A folding side arm on a small fighting robot needs a pivot bush that can be clamped tight while the arm still swings freely.

The arm is polycarbonate, 4 mm thick, with a 4.1 mm bore. It lies on a polycarbonate lug 11 mm wide. An M3 button screw with a 5.7 mm head passes down through the bush and the lug into a lock nut; allow for 500 N of clamping force. When the robot leans on the arm, 8 N acts on its tip, 130 mm out and square to the arm's flat face. The bore cannot take that moment. The tip may have about 4 mm of free play. Two are needed each year.

The screw must clamp the bush, not the arm. I make the body 4.1 mm long for the 4 mm arm, which leaves 0.1 mm of play.

The outside is 3.95 mm and the bore 3.05 mm, so the wall is only 0.45 mm, with a section of about 5 mm2. At 500 N that is about 100 MPa. Acetal would crush, so the bush is turned from 7075 aluminium and reamed.

The arm's moment is 8 x 130 = 1,040 N mm. A flange 11 mm across, as wide as the lug, and the screw's head take it at their edges: 1,040 / (5.5 + 2.85) = 125 N. The flange is 0.5 mm thick and also keeps the two plastic faces apart. The play lets the tip move 0.1 / 8.35 x 130 = 1.6 mm up from flat and as much down, 3.1 mm in all, within the 4 mm allowed. A play of 0.2 mm would give 6.2 mm, about 2 mm too much. So the body is turned to 0.1 mm over the arm's measured thickness, 4.1 mm for a true 4 mm arm. The arm touches flange and head before it binds in its bore.

The part in build123d (millimetres):

```python
"""Arm bush."""

from build123d import *

M3 = 3
M3_CORE = 2.5
TAP_DEPTH, CORE_DEPTH = 8, 10  # blind M3 holes; this bush has none
EDGE = 0.3  # lead-in on turned ends; this bush has none
RUN = 0.05  # the bush's bore is so much over the screw
HINGE_WASHER = 0.5
LUG_R = 5.5
ARM_T = 4  # nominal: the body is turned to the arm's measured thickness and the play
ARM_PIVOT_D, ARM_PLAY = 4.1, 0.1  # the bore is slack, so that the bush's flange and the screw's head take the arm's moment
ARM_BUSH = [(2 * LUG_R, HINGE_WASHER), (ARM_PIVOT_D - 0.15, ARM_T + ARM_PLAY)]


def length_of(steps):
    return sum(length for _, length in steps)


def start_of(steps, index):
    return length_of(steps[:index])


def blind_thread(depth=TAP_DEPTH, core=CORE_DEPTH):
    """The room of a blind M3 hole that runs along +z."""
    with BuildPart() as room:
        with BuildSketch(Plane.XZ):
            Polygon((0, 0), (M3 / 2 + EDGE, 0), (M3 / 2, EDGE), (M3 / 2, depth), (M3_CORE / 2, depth), (M3_CORE / 2, core), (0, core + 0.3 * M3_CORE), align=None)
        revolve(axis=Axis.Z)
    return room.part


steps = ARM_BUSH
bore = M3 + RUN
tapped = False
edge = 0

long = length_of(steps)
rim = [(d / 2, start_of(steps, k) + z) for k, (d, length) in enumerate(steps) for z in (0, length)]
if edge:
    rim = [(rim[0][0] - edge, 0), (rim[0][0], edge), *rim[1:-1], (rim[-1][0], long - edge), (rim[-1][0] - edge, long)]
with BuildPart() as piece:
    with BuildSketch(Plane.XZ):
        mouths = [(bore / 2 + edge, long), (bore / 2, long - edge), (bore / 2, edge), (bore / 2 + edge, 0)] if bore and edge else [(bore / 2, long), (bore / 2, 0)]
        Polygon(*rim, *mouths, align=None)
    revolve(axis=Axis.Z)
    if tapped:
        with Locations(Rot(0, 0, 0), Pos(0, 0, long) * Rot(180, 0, 0)):
            add(blind_thread(), mode=Mode.SUBTRACT)

result = piece.part
```
